We need the left of three keys on an instrument's front panel. It works a tactile switch on a board parallel to it. Heights are from the board's face, other sizes from the switch's axis.

- Switch: 6 mm square, 3.5 high. Its 3.5 mm round plunger ends at 7 mm, moves 0.25 mm at 2.6 N and springs back.
- Panel: 7.5 to 9.9 mm, put on over the keys.
- Opening at the face: 12.6 mm high, centred. The right end is upright, at 19.3 mm. The left end slopes at 45°, longer on top, through 20.4 mm at mid-height. Toward the back it widens by 0.7 mm a side.
- The next key starts 21.8 mm to the right.

People press the ends too; it must neither cock nor fall out. Bare board: 18 to 21 mm right, 19 to 22 left. Daily ethanol wiping. 600 a year.

The key has to stay captive behind the panel, grip a small plunger and survive a press at either end. Moulded in ABS, one piece does all three.

The cap is 12 mm high and follows the opening with about 0.3 mm a side. It stands 1.8 mm proud, far more than the 0.25 mm stroke. A hidden flange, 1.7 mm wider all round, is too large to pass the opening. It sits 0.7 mm behind the panel, so the panel doesn't press on the switch.

A central boss takes 2 mm of the plunger. Six crush ribs leave a 3.2 mm circle for the 3.5 mm plunger, so they grip it without glue. The boss is cored deeper to lessen the sink mark in the face. Its wall is still 1.5 mm thick where it meets the 1.4 mm face, so a faint ring can show; a fine texture on the face hides it.

Two 1.6 mm posts end 0.5 mm above the board. They let the switch complete its stroke, but a press at one end lands a post after a tilt of about 1.5°.

The part in CadQuery (millimetres):

```python
"""Left key. The origin is on the switch's axis, 10.5 mm above the board's face; z points out of the panel."""

import cadquery as cq

WALL = 3
KEY_H = 12
KEY_FLANGE_W = -4.9
KEY_BOARD_W = -12.1
KEY_FLOAT = 0.7
KEY_STOP = 0.5
BOARD_T = 1.6


def key_outline(grow=0):
    h = KEY_H / 2 + grow
    points = [
        (-14 - 0.41 * grow, -h),
        (19 + grow, -h),
        (19 + grow, h),
        (-26 - 2.41 * grow, h),
    ]
    return (
        cq.Sketch()
        .polygon(points + points[:1])
        .vertices("not <X")
        .fillet(2 + grow)
        .reset()
        .vertices("<X")
        .fillet(1.6 + grow)
        .reset()
    )


def prism(outline, start, end, taper=0):
    """An outline in x y, extruded from start to end."""
    return (
        cq.Workplane("XY")
        .workplane(offset=start)
        .placeSketch(outline)
        .extrude(end - start, taper=taper)
    )


key = (
    prism(key_outline(1.7), KEY_FLANGE_W, -WALL - KEY_FLOAT)
    .union(prism(key_outline(), -WALL - KEY_FLOAT, 1.2, taper=1))
    .cut(prism(key_outline(-1.2), KEY_FLANGE_W, -0.2, taper=1))
    .union(cq.Workplane(obj=cq.Solid.makeCone(2.8, 2.9, 5.4, cq.Vector(0, 0, -5.5))))
)

low = KEY_BOARD_W + BOARD_T + KEY_STOP  # posts at the ends land on the board before the key can cock
for x in (-0.5 - 19.7, -0.5 + 19.7):
    post = cq.Solid.makeCone(0.8, 0.9, KEY_FLANGE_W - low, cq.Vector(x, 0, low))
    key = key.union(cq.Workplane(obj=post))

# six crush ribs grip the switch's plunger
socket = cq.Workplane("XY", origin=(0, 0, -5.5))
key = (
    key.cut(socket.circle(1.85).extrude(2))
    .cut(cq.Workplane(obj=cq.Solid.makeCone(1.5, 1.4, 5.3, cq.Vector(0, 0, -5.5))))
    .union(socket.polarArray(1.86, 0, 360, 6).circle(0.25).extrude(2))
)

result = key
```
